In a robot's linkage this pin joins a link's eye to a fork: from its middle, two taper roller bearing cones of 60 mm bore sit between 5.9 and 27.75 mm on each side, with a vented spacer between them. Against each cone's outer face lies a 1 mm shim, and beyond it a blind cap in each fork arm slides over the pin, its 60 mm bore running from 28.75 mm to a floor at 74 mm. The pin swings through about 114° with up to 56 kN in work and about 120 kN when the arm strikes a stop; the cones mustn't creep on it, grease surrounds it, air must not be trapped when the caps go on, and 300 are wanted yearly.

Two fits on one nominal diameter decide this pin. Over the middle 55.5 mm it is 60.02, so the cones are pressed on and can't creep. Outside that it is 59.98, so the caps slide on by hand and can be drawn off again. It is turned from 42CrMo4, hardened, and ground to hold both sizes.

The length is 147.4 mm, which leaves 0.3 mm to each cap's floor: the caps then bear on the bearings, through the shims, and never on the pin.

A blind cap sliding over a close pin would trap air. An Ø8 bore runs through the whole length, and an Ø4 cross hole at the middle lets the air out between the cones.

Strength is ample. In a crash each side shears 60 kN over about 2780 mm², or 22 MPa. With the cap's support taken at the middle of its bore, 35 mm from the cone's middle, bending is 60,000 × 35/21,200 = 99 MPa.

CAD program (FreeCAD, mm):

```python
"""Link pin."""

import FreeCAD as App
import Part
from FreeCAD import Vector

RING_PRESS = 0.02
LEAD = 1  # lead-in chamfers

CAP_FACE = 84

LINK_BEARING = (60, 110, 23.75)
LINK_SHOULDER = 4
LINK_PIN_HALF, LINK_PIN_SEAT, LINK_PIN_VENT = CAP_FACE - 10.3, LINK_SHOULDER + LINK_BEARING[2], 8
LINK_PIN_R = ((LINK_BEARING[0] + RING_PRESS) / 2, (LINK_BEARING[0] - 0.02) / 2)  # m5 in the cones, g5 in the caps
LINK_PIN = [
    (0, -LINK_PIN_HALF),
    (LINK_PIN_R[1] - LEAD, -LINK_PIN_HALF),
    (LINK_PIN_R[1], -LINK_PIN_HALF + LEAD),
    (LINK_PIN_R[1], -LINK_PIN_SEAT - 0.5),
    (LINK_PIN_R[0], -LINK_PIN_SEAT),
    (LINK_PIN_R[0], LINK_PIN_SEAT),
    (LINK_PIN_R[1], LINK_PIN_SEAT + 0.5),
    (LINK_PIN_R[1], LINK_PIN_HALF - LEAD),
    (LINK_PIN_R[1] - LEAD, LINK_PIN_HALF),
    (0, LINK_PIN_HALF),
]
LINK_VENT = 4  # through pin and spacer

profile = [Vector(r, 0, z) for r, z in LINK_PIN]
blank = Part.Face(Part.makePolygon(profile + profile[:1])).revolve(Vector(0, 0, 0), Vector(0, 0, 1), 360)

# vent from cap to cap
cap_vent = Part.makeCylinder(LINK_PIN_VENT / 2, 2 * LINK_PIN_HALF + 6, Vector(0, 0, -LINK_PIN_HALF - 3))

# vent between the cones, from the rear into the long vent
cone_vent = Part.makeCylinder(LINK_VENT / 2, LINK_PIN_R[0] + 3, Vector(0, 0, 0), Vector(1, 0, 0))

result = blank.cut(cap_vent).cut(cone_vent)
Part.show(result)
```
